Under each motor of a spraying drone is a channel-shaped housing, open below. We need the part that closes it. Positions are measured from the motor's axis, outward positive.

- In plan the housing is 46 mm wide at −85.6, widens to 70 at −52 with a 45 mm blend, and runs on to +47.
- The part seats on tapped M3 holes at −79 and −61, 13.5 either side of the centreline, and at +41, 23.5 either side. These seats stand 0.4 mm below the housing's rim.
- A motor controller, 68 × 36 mm and 75 g, is stuck on top and sheds some heat downward.
- Under four of the six motors a 50 g spray nozzle hangs below, with M3 threads at +26, 13 either side.
- Landings reach three times gravity.
- It must come off for repairs, and resist pesticide spray.
- Make 1,200 a year.

A flat plate does everything asked, so there is nothing to bend: I laser-cut it from 5052-H32 sheet, 1.52 mm thick, and anodise it. Aluminium spreads the controller's heat, and this alloy resists corrosion well.

The load is small. Controller, nozzle and plate weigh about 0.16 kg, or 5 N at three times gravity, so thin sheet saves mass at the arm's far end.

The outline follows the housing, with its four end corners rounded to 2 mm so they do not catch hands or hoses. Because the seats stand 0.4 mm below the rim, the screws clamp the plate tight against them and it never rocks on the walls.

Eight 3.4 mm holes take M3 screws: six into the seats from below and two into the nozzle, where there is one, from above. The clearance absorbs the position errors of the tapped holes.

The model, in FreeCAD:

```python
"""Box floor, its underside on z = 0. x runs outward along the arm, with the motor's axis at x = 400."""

import math
import FreeCAD as App
import Part
from FreeCAD import Vector

M3_CLEAR = 3.4
COLLAR_TO = 314
FLOOR_T = 1.52
BOX_W, BOX_NECK_W, BOX_WIDE_FROM, BOX_BLEND_R, BOX_END, BOX_GAP = 70, 46, 348, 45, 447, 0.4
CLAMP_SCREWS = [(x, y) for x in (321, 339) for y in (13.5, -13.5)]
POSTS = [(441, y) for y in (23.5, -23.5)]
NOZZLE_X = 426
NOZZLE_SCREW_Y = 13
BOX_FROM = COLLAR_TO + BOX_GAP


def box_side(inset=0, over=0):
    """The three corners of the box's +y side, from the open end to the neck, drawn in by inset and run on by over at both ends."""
    slope = math.atan2((BOX_W - BOX_NECK_W) / 2, BOX_WIDE_FROM - BOX_FROM)
    neck = BOX_NECK_W / 2 - inset / math.cos(slope) - over * math.tan(slope)
    return [(BOX_END + over, BOX_W / 2 - inset), (BOX_WIDE_FROM + inset * math.tan(slope / 2), BOX_W / 2 - inset), (BOX_FROM - over, neck)]


def upright_edges(shape, *xs):
    """The floor's upright edges at the given x positions."""
    return [e for e in shape.Edges
            if abs(e.CenterOfMass.z - FLOOR_T / 2) < 0.01
            and any(abs(e.CenterOfMass.x - x) < 0.01 for x in xs)]


NOZZLE_SCREWS = [(NOZZLE_X, y) for y in (NOZZLE_SCREW_Y, -NOZZLE_SCREW_Y)]

side = box_side()
corners = [Vector(x, y, 0) for x, y in side + [(x, -y) for x, y in reversed(side)]]
floor = Part.Face(Part.makePolygon(corners + corners[:1])).extrude(Vector(0, 0, FLOOR_T))
floor = floor.makeFillet(BOX_BLEND_R, upright_edges(floor, BOX_WIDE_FROM))
floor = floor.makeFillet(2, upright_edges(floor, BOX_FROM, BOX_END))

holes = [Part.makeCylinder(M3_CLEAR / 2, FLOOR_T + 2, Vector(x, y, -1))
         for x, y in CLAMP_SCREWS + POSTS + NOZZLE_SCREWS]
floor = floor.cut(holes)

result = floor
Part.show(result)
```
